- Frame on the wearer's back that carries a powered arm support and passes its load to a belt.
- Datum: x to the wearer's right from the centre line, y up; the belt's centre is at y 30.
- Hip stays, 30 mm high: M4 at x ±52 and ±76, y 30.
- Two clamps for the arm's cross tube, which is 35 mm in diameter with its axis 41 mm behind the face toward the wearer: x 62 and 114, each with two M5 screws 50 mm apart about y 375; height adjustable 20 mm each way in 10 mm steps.
- Shoulder straps: M4 at x ±118, y 316.
- Coupling plate: M4 at x −104, y 452 and 474.
- Box arm: M4 at x −87 and −103, y 170.
- Circuit board: four M3, 74 × 46 mm, centred at x −42, y 366.
- Back pad, 184 × 100 mm, centred at y 325.
- Load: about 40 Nm tipping forward, from the right; pad and belt react.
- Ten a year.

The pad and the belt are 295 mm apart, so 40 Nm puts about 135 N on each. Bending in the free rails is greatest at their top, where they meet the sheet behind the pad at y 249: 135 N × 219 mm = 30 Nm.

A flat rail 20 mm wide in 3 mm sheet has a section modulus of 30 mm³ and would see nearly 1,000 MPa. I therefore fold a 22 mm flange along each side. One flanged rail has about 350 mm³, so even if the right one takes everything it sees 85 MPa, against a yield of about 190 for 5052-H32. The flange can't be much deeper, since the cross tube passes 1.5 mm behind it. The flanges taper to 14 mm at the foot, where little bending is left, and stop 3 mm above the hip stays. Gussets join the rails to the foot.

Ten a year suits laser cutting and folding, with the small threads tapped in the sheet. Windows take out metal between the screw rows. Two columns of ten 5.5 mm holes at 10 mm pitch give the five heights.

The large opening ends at y 275, the pad's lower edge. An opening up to y 316 would save 73 g, but the lower 41 mm of foam would have nothing behind them. The windows do lie behind the pad's upper 45 mm. The unbroken sheet below them backs 184 × 55 mm of foam, and even if that takes all 135 N, it presses with only 13 kPa.

The model, in FreeCAD:

```python
"""Back frame. z = 0 is the face toward the wearer. Its flanges run up past the outrigger's clamps, and carry the arm's moment down to the belt."""

import math
import FreeCAD as App
import Part
from FreeCAD import Vector

CLEAR = {2.5: 2.9, 3: 3.4, 4: 4.5, 5: 5.5, 6: 6.6}
OUTRIGGER_Y = 375
OUTRIGGER_CLAMPS = (114, 62)
OUTRIGGER_SCREWS = 50
HEIGHT_STEP = 10
HEIGHT_STEPS = 2
FRAME_BOTTOM = 140
FRAME_T = 3
FRAME_HEIGHT = 430
FRAME_HORN = 485
FRAME_HALF, FRAME_FOOT_HALF, FRAME_RAIL, FRAME_FLANGE, FRAME_FLANGE_FROM, FRAME_BEND = 124, 112, 13, 22, 48, 7
FRAME_GUSSET = (80, 84)  # it joins each rail to the foot: its x on the foot, and its y on the rail
STAY_SCREWS_X = (52, 76)
BACK_PAD_Y, BACK_PAD_SIZE = 325, (184, 100)  # on the shoulder blades
TETHER_SCREWS = [(-104, 452), (-104, 474)]
BOARD_AT = (-42, 366)
BOARD_HOLES = (74, 46)
BOX_ARM_Z = 310
STRAP_TOP = (100, 610)
STRAP_SPLAY = 6.7
STRAP_SCREW = -155
BELT_Z = 170


def outline(points):
    """A closed face through corners (x, y) or (x, y, radius), each rounded by its third number."""
    spots, marks, edges = [Vector(*p[:2]) for p in points], [], []
    for i, spot in enumerate(spots):
        radius = points[i][2] if len(points[i]) > 2 else 0
        if not radius:
            marks.append([spot])
            continue
        back = (spots[i - 1] - spot).normalize()
        ahead = (spots[(i + 1) % len(spots)] - spot).normalize()
        half = back.getAngle(ahead) / 2
        reach = radius / math.tan(half)
        middle = (back + ahead).normalize() * (radius / math.sin(half) - radius)
        marks.append([spot + back * reach, spot + middle, spot + ahead * reach])
    for i, mark in enumerate(marks):
        if len(mark) == 3:
            edges.append(Part.Arc(*mark).toShape())
        following = marks[(i + 1) % len(marks)][0]
        if (following - mark[-1]).Length > 1e-6:
            edges.append(Part.LineSegment(mark[-1], following).toShape())
    return Part.Face(Part.Wire(edges))


def mirrored(points):
    return [(-p[0], *p[1:]) for p in reversed(points)]


def square(side):
    return [(x * side / 2, y * side / 2) for x in (-1, 1) for y in (-1, 1)]


def outrigger_screws(steps=(0,)):
    return [(x, OUTRIGGER_Y + side * OUTRIGGER_SCREWS / 2 + k * HEIGHT_STEP) for x in OUTRIGGER_CLAMPS for side in (-1, 1) for k in steps]


def stay_screws():
    return [(side * x, BELT_Z - FRAME_BOTTOM) for side in (1, -1) for x in STAY_SCREWS_X]


def strap_screws():
    x, z = STRAP_TOP[0] - STRAP_SCREW * math.sin(math.radians(STRAP_SPLAY)), STRAP_TOP[1] + STRAP_SCREW * math.cos(math.radians(STRAP_SPLAY))
    return [(side * x, z - FRAME_BOTTOM) for side in (1, -1)]


def board_posts():
    return [(BOARD_AT[0] + x * BOARD_HOLES[0], BOARD_AT[1] + y * BOARD_HOLES[1]) for x, y in square(1)]


def box_arm_screws():
    return [(-x, BOX_ARM_Z - FRAME_BOTTOM) for x in (87, 103)]


low, top, inner, ear = FRAME_FLANGE_FROM, FRAME_HEIGHT, FRAME_HALF - FRAME_RAIL, BOX_ARM_Z - FRAME_BOTTOM
foot = [(FRAME_FOOT_HALF, 18, 10), (FRAME_FOOT_HALF, low, 10), (FRAME_HALF, low)]
gusset = [(FRAME_GUSSET[0], 42, 20), (inner, FRAME_GUSSET[1], 40)]
pad = BACK_PAD_Y - BACK_PAD_SIZE[1] / 2  # its lower edge, where the large opening ends

plate = outline([*foot, (FRAME_HALF, top), (-72, top, 15), (-90, FRAME_HORN, 6), (-FRAME_HALF, FRAME_HORN, 6), *mirrored(foot)])
openings = [outline([*gusset, (inner, pad - 26, 20), (88, pad, 20), (-88, pad, 20), (-inner, pad - 26, 20), (-inner, ear + 14, 4), (-80, ear + 7, 6), (-80, ear - 7, 6), (-inner, ear - 14, 4), *mirrored(gusset)])]
for left, right, below in ((72, 102, 336), (5, 52, 330), (-71, -13, 330), (-inner, -87, 342)):
    openings.append(outline([(left, below, 11), (right, below, 11), (right, top - 16, 11), (left, top - 16, 11)]))
up = Vector(0, 0, FRAME_T)
part = plate.extrude(up).cut([opening.extrude(up) for opening in openings])

# The flange's side view is drawn flat, then stood up at the top end
edge = FRAME_HALF + FRAME_BEND
bend = outline([
    (FRAME_HALF - 1, 0),
    (edge, 0, FRAME_BEND),
    (edge, FRAME_FLANGE),
    (edge - FRAME_T, FRAME_FLANGE),
    (edge - FRAME_T, FRAME_T, FRAME_BEND - FRAME_T),
    (FRAME_HALF - 1, FRAME_T),
])
bend = bend.rotated(Vector(0, 0, 0), Vector(1, 0, 0), 90).translated(Vector(0, top, 0))
flange = bend.extrude(Vector(0, low - top, 0))

# The flange gets lower toward the foot
slope = Part.makePolygon([
    Vector(0, low, 14),
    Vector(0, low + 160, FRAME_FLANGE),
    Vector(0, low + 160, 30),
    Vector(0, low, 30),
    Vector(0, low, 14),
])
flange = flange.cut(Part.Face(slope).extrude(Vector(edge + 1, 0, 0)))
part = part.fuse([flange, flange.mirror(Vector(0, 0, 0), Vector(1, 0, 0))]).removeSplitter()

holes = []
for size, spots in ((CLEAR[4], stay_screws()), (CLEAR[5], outrigger_screws(range(-HEIGHT_STEPS, HEIGHT_STEPS + 1))), (4, strap_screws() + TETHER_SCREWS + box_arm_screws()), (3, board_posts())):
    for x, y in spots:
        holes.append(Part.makeCylinder(size / 2, FRAME_T + 2, Vector(x, y, -1)))

result = part.cut(holes)
Part.show(result)
```
